- Contact of a solenoid coil: brings current from a plug to one end of the winding. Two in each coil, 32,000 a year.
- Datum: the coil's top face and the contact's centreline.
- Above: an ISO 4400 form A plug, which takes a contact 6.3 x 0.8 mm, standing 13 mm proud.
- Below: a steel yoke plate from 5 to 9 mm down, with a slot 9 x 4 mm to pass through without touching.
- The winding's outside lies 13.3 mm down.
- The bobbin has a slot 0.76 x 2.46 mm, from 10 to 12.5 mm down, which opens 11.3 mm to one side of the centreline and is 2.2 mm deep. It must hold the contact while the coil is wired.
- The 0.56 mm copper wire is soldered on beside that slot. Current up to 4.1 A.
- Plastic is then moulded round everything below the top face, and the contact must not pull out with the plug.

The plug fixes a strip 6.3 x 0.8 mm, and everything else can lie in the same plane. So the blade is one flat stamping in C260 brass, tinned for the contact and the solder. It has no bends, and the same piece serves both sides of the coil.

It runs from 13 mm above the face to 12.5 mm below, 0.8 mm clear of the winding. In the yoke's slot it keeps 1.6 mm from each long side.

At the bottom a foot 2.5 mm high reaches 12.7 mm sideways. Its last 1.4 mm goes into the bobbin's slot, 0.04 mm tight, and the rest takes the wire. The foot is the smallest section: 2 mm² carries 4.1 A at about 2 A/mm².

A 2 mm hole, centred 2.5 mm below the face, fills with plastic and anchors the blade. The tip's corners are cut back 1 mm to enter the plug.

The part in FreeCAD (millimetres):

```python
"""Blade."""

import FreeCAD as App
import Part
from FreeCAD import Vector

COIL_L = 55
COIL_TOP = 28
SKIN = 1.5
YOKE_T = 4
BOBBIN_L = COIL_L - 2 * (SKIN + YOKE_T)
SOCKET_AT = 36
BLADE_W = 6.3
BLADE_T = 0.8
BLADE_PROUD = 13
ANCHOR_D = 2
ANCHOR_SUNK = 2.5
TAG_Y = (15.5, 18)
TAG_END = BOBBIN_L - 0.8
TAG_L, (TAG_LOW, TAG_HIGH) = SKIN + YOKE_T + TAG_END - SOCKET_AT, (y - COIL_TOP for y in TAG_Y)
BLADE_TIP = [(BLADE_W / 2, BLADE_PROUD - 1), (BLADE_W / 2 - 1, BLADE_PROUD), (1 - BLADE_W / 2, BLADE_PROUD), (-BLADE_W / 2, BLADE_PROUD - 1)]
BLADE = [*BLADE_TIP, (-BLADE_W / 2, TAG_HIGH), (-TAG_L, TAG_HIGH), (-TAG_L, TAG_LOW), (BLADE_W / 2, TAG_LOW)]

points = [Vector(x, y, -BLADE_T / 2) for x, y in BLADE]
profile = Part.Face(Part.makePolygon(points + points[:1]))
blade = profile.extrude(Vector(0, 0, BLADE_T))
anchor = Part.makeCylinder(ANCHOR_D / 2, BLADE_T + 2, Vector(0, -ANCHOR_SUNK, -BLADE_T / 2 - 1))

result = blade.cut(anchor)
Part.show(result)
```
